This part carries one roller of a wheel gripper, far enough in front of the jaw to leave room for the wheel's face.

Datum: the jaw's flat front face, on the part's axis.
- Jaw: a 16 mm bore, 12 mm deep, in a face that is flat to 39 mm across. An M10 screw comes from behind through the bore's floor and can reach 23.5 mm into the part.
- Roller: 44 mm wide, with its middle 185 mm from the face. It turns on two plain bushes of 25 mm bore, must stay in place with less than 0.5 mm of end play, and must come off from the front.
- Load: 1,400 N across the axis at the roller's middle, with no more than 1 mm of bending there.
- Room: 40 mm beyond the roller's middle.
- Surroundings: paint dust and cleaning agents.
- Quantity: 80 a year.

The bushes set the diameter at 25 mm, so stiffness has to come from the material. In steel the pin bends 0.8 mm at the roller; in aluminium it would be over 2 mm. Stainless 420, bought tempered, also stands the cleaning. It is turned from bar.

A 16 mm spigot centres the foot, and a collar 38 mm across and 4 mm high spreads the moment on the jaw. A 2 mm fillet joins collar and shaft. Just above it the stress is 1,400 × 179 / 1,484 = 169 MPa, against a yield of 500 MPa.

The M10 thread is 27 mm deep, more than the screw can reach.

From the tip, an 18 mm bore runs 120 mm down. It takes out about 240 g where the bending is small; at its inner end the stress is only about 115 MPa.

The shaft is 24.94 mm across, so the bushes run freely. Two grooves, 24 mm across, take snap rings on either side of the roller and hold its end play to 0.4 mm.

The model, in CadQuery:

```python
"""Pin."""

import math
import cadquery as cq

PITCH = {3: 0.5, 4: 0.7, 5: 0.8, 6: 1, 8: 1.25, 10: 1.5}  # ISO 261 coarse
DRILL_POINT = 140
ROLLER_W = 44
GROOVE_Y = -238
PIN_D = 25
PIN_BORE = 18
PIN_BORE_DEPTH = 120
PIN_TIP_Y = -267
COLLAR_D, COLLAR_H = 38, 4
SPIGOT_D, SPIGOT_H = 16, 11
RING_GROOVE_D = 24
RING_GROOVE_W = 1.3
YOKE_Y = -25
YOKE_T = 28
YOKE_FRONT = YOKE_Y - YOKE_T

PIN_TAP, PIN_TAP_DEPTH = 10, 27


def revolved(points):
    """The solid of a half section, given as (radius, z)."""
    return cq.Workplane("XZ").polyline(points).close().revolve(360, (0, 0, 0), (0, 1, 0))


def drill_tip(d):
    return d / 2 / math.tan(math.radians(DRILL_POINT / 2))


PIN_L = YOKE_FRONT - PIN_TIP_Y
PIN_RUN, PIN_FOOT, PIN_FILLET = PIN_D - 0.06, SPIGOT_D - 0.02, 2
ROLLER_AT = YOKE_FRONT - GROOVE_Y
RING_GROOVES = [ROLLER_AT - ROLLER_W / 2 - 0.1 - RING_GROOVE_W, ROLLER_AT + ROLLER_W / 2 + 0.1]

r, foot = PIN_RUN / 2, PIN_FOOT / 2
part = (
    cq.Workplane("XZ")
    .moveTo(0, -SPIGOT_H)
    .lineTo(foot - 0.8, -SPIGOT_H)
    .lineTo(foot, 0.8 - SPIGOT_H)
    .lineTo(foot, 0)
    .lineTo(COLLAR_D / 2, 0)
    .lineTo(COLLAR_D / 2, COLLAR_H - 1)
    .lineTo(COLLAR_D / 2 - 1, COLLAR_H)
    .lineTo(r + PIN_FILLET, COLLAR_H)
    .tangentArcPoint((r, COLLAR_H + PIN_FILLET), relative=False)
    .lineTo(r, PIN_L - 1)
    .lineTo(r - 1, PIN_L)
    .lineTo(0, PIN_L)
    .close()
    .revolve(360, (0, 0, 0), (0, 1, 0))
)

for z in RING_GROOVES:
    ring = (
        cq.Workplane("XY", origin=(0, 0, z))
        .circle(RING_GROOVE_D / 2 + 2)
        .circle(RING_GROOVE_D / 2)
        .extrude(RING_GROOVE_W)
    )
    part = part.cut(ring)

tap_drill = PIN_TAP - PITCH[PIN_TAP]
thread_end = PIN_TAP_DEPTH - SPIGOT_H
drill_end = thread_end + 3 * PITCH[PIN_TAP]
tapped = revolved([
    (0, -SPIGOT_H), (PIN_TAP / 2, -SPIGOT_H), (PIN_TAP / 2, thread_end),
    (tap_drill / 2, thread_end), (tap_drill / 2, drill_end), (0, drill_end + drill_tip(tap_drill)),
])

bore_end = PIN_L - PIN_BORE_DEPTH
bore = revolved([
    (0, PIN_L), (PIN_BORE / 2, PIN_L), (PIN_BORE / 2, bore_end), (0, bore_end - drill_tip(PIN_BORE)),
])

result = part.cut(tapped).cut(bore)
```
